- Pivot at each end of a robot's connecting rod.
- Datum: the outer face of the first bearing; distances run along the pin.
- Two taper roller bearings, 35 mm bore, at 0 to 18 and 38 to 56 mm, with spacers between and after them up to 66 mm.
- A 35 mm bore holds the pin from 66 to 122 mm.
- An end plate, bored 17.5 mm, lies on the face at 122 mm. The whole stack must be clamped with about 45 kN.
- A lip seal for a 45 mm track sits 0.5 to 7.5 mm outside the datum.
- At one of the two places a 45 mm bore also supports the pin, from 10 to 30 mm outside the datum. A cover closes it at 30 mm.
- Peak load 31 kN, reversing, centred at 28 mm. Slow swinging, in grease.
- 600 a year.

Where the outer support is missing, the pin is a cantilever. The load stands 38 mm from the holding bore, so the moment is 31 x 38 = 1180 N m, or about 280 MPa in a 35 mm shank. The clamp adds 47 MPa. Pre-hardened 42CrMo4 at about 30 HRC carries that without later heat treatment and its distortion.

I turn it from bar with a head of 44.98 mm, 28 mm long. One head does three jobs: it is the shoulder that clamps the bearings, the seal's track, and the journal in the 45 mm support. It ends 2 mm short of the cover. One pin then serves both places.

The shank is 121 mm long against a stack of 122, so the end plate presses on the stack and not on the pin. An M16 thread, 29 mm deep, pulls it tight and ends well away from the loaded section. Head and shank are ground in one setting. The corner between them has a radius of 0.6 mm, as no wheel can grind it sharp, and a crack could start from a sharp corner under the clamp's pull. The radius clears the 1 mm corner of the bearing's bore.

The part in CadQuery (millimetres):

```python
"""Rod pin."""

import cadquery as cq

PITCH = 2  # M16
TAP_DRILL = 14
SLIDE = 0.02
ROD_BEARING = (35, 62, 18)
ROD_SEAL = (45, 62, 7)
TAIL_BORE = ROD_SEAL[0]
ROD_PIN_L = 121
ROD_PIN_R = ROD_BEARING[0] / 2 - 0.005
ROD_HEAD_R = (TAIL_BORE - SLIDE) / 2
ROD_PIN_FILLET = 0.6  # between shank and head; clears the 1 mm corner of the bearing's bore

pin = (
    cq.Workplane("XZ")
    .moveTo(0, -28)
    .lineTo(ROD_HEAD_R - 1, -28)
    .lineTo(ROD_HEAD_R, -27)
    .lineTo(ROD_HEAD_R, -1)
    .lineTo(ROD_HEAD_R - 1, 0)
    .lineTo(ROD_PIN_R + ROD_PIN_FILLET, 0)
    .tangentArcPoint((ROD_PIN_R, ROD_PIN_FILLET), relative=False)
    .lineTo(ROD_PIN_R, ROD_PIN_L - 1)
    .lineTo(ROD_PIN_R - 1, ROD_PIN_L)
    .lineTo(0, ROD_PIN_L)
    .close()
    .revolve(360, (0, 0), (0, 1))
)

# Blind thread, drilled two and a half pitches deeper
pin = (
    pin.faces(">Z")
    .workplane(origin=(0, 0, ROD_PIN_L))
    .cboreHole(TAP_DRILL, 16, 29, 29 + 2.5 * PITCH)
)

result = pin
```
